- One shaft for two places in a tracked pool robot: the cross shaft that drives both tracks, and the axle of the roller brush.
- Distances from its middle, both ways unless signed:
  - 8 mm ball bearings at 81.5 to 88.5; lip seals for 8 mm at 89 to 96. Both go on over the ends.
  - a gear with an 8 mm bore, from -52 to -77, held by an M3 cross screw at -57.
  - in the brush, an 8 mm coupling at the middle and roller hubs from 118 to 140.7.
  - pinions from 142.3 to 168.3, to be held endwise.
- Hubs and pinions have 7 mm bores, 6.2 mm over a flat.
- Peak torque 2.0 N m, reversing, at 93 rpm.
- Chlorinated and salt water outside the seals.
- Wheels close the space 180 mm from the middle.
- 40,000 a year.

Bearings and seals want a true 8 mm surface, so I start from 316 bar bought ground to h6 and leave its middle alone. Only the ends are turned, to 7 mm from 117 mm outward. A seal's lip then passes clear of the flat and the clip groove, and rides up a 15 degree ramp onto the full diameter.

The flats start at 118 mm, so one flat at each end drives both roller hub and pinion. Flats and tapped M3 hole are milled in one set-up, which keeps them in line. A 5 mm groove at 168.5 mm takes a DIN 6799 clip, 0.2 mm beyond the pinion.

At 2.0 N m a round 7 mm section sees 16T/πd³ = 30 MPa. The flat raises that to about 40 MPa, under the 120 MPa or so at which soft 316 yields in shear. The brush doesn't use the tapped hole, but one shaft for both places saves a second set-up. Overall length is 343 mm.

CAD program (build123d, mm):

```python
"""Shaft."""

from math import radians, tan
from build123d import *

SIDES = (-1, 1)
GEAR_SCREW_X = -57
GEAR_SCREW_D = 3
SHAFT_D, SHAFT_END, SHAFT_CHAMFER = 8, 171.5, 0.5
END_D, END_FROM, END_RAMP = 7, 117, 15  # the ends are turned down, so that a seal's lip passes clear of groove and flat and rides up a ramp
SHAFT_FLAT, FLAT_FROM = 6.2, 118
CLIP_X = 168.5
GROOVE_D = 5
GROOVE_W = 0.75


def turned(points):
    """A profile of (radius, height) points, revolved about z; a third size rounds that corner."""
    with BuildPart() as part:
        with BuildSketch(Plane.XZ) as section:
            Polygon(*[point[:2] for point in points], align=None)
            for x, z, radius in [point for point in points if len(point) == 3]:
                fillet(section.vertices().sort_by_distance((x, z))[0], radius)
        revolve(axis=Axis.Z)
    return part.part


RAMP_FROM = END_FROM - (SHAFT_D - END_D) / 2 / tan(radians(END_RAMP))

r, groove = END_D / 2, GROOVE_D / 2
half = [(SHAFT_D / 2, RAMP_FROM), (r, END_FROM), (r, CLIP_X), (groove, CLIP_X), (groove, CLIP_X + GROOVE_W), (r, CLIP_X + GROOVE_W), (r, SHAFT_END - SHAFT_CHAMFER), (r - SHAFT_CHAMFER, SHAFT_END), (0, SHAFT_END)]
with BuildPart() as shaft:
    add(turned([(x, -z) for x, z in half[::-1]] + half))
    with Locations(*[(SHAFT_FLAT, 0, s * (FLAT_FROM + SHAFT_END) / 2) for s in SIDES]):
        Box(END_D, END_D, SHAFT_END - FLAT_FROM, mode=Mode.SUBTRACT)
    with Locations((0, 0, GEAR_SCREW_X)):  # tapped for the gear's screw
        Cylinder(GEAR_SCREW_D / 2, 2 * SHAFT_D, rotation=(0, 90, 0), mode=Mode.SUBTRACT)

result = shaft.part
```
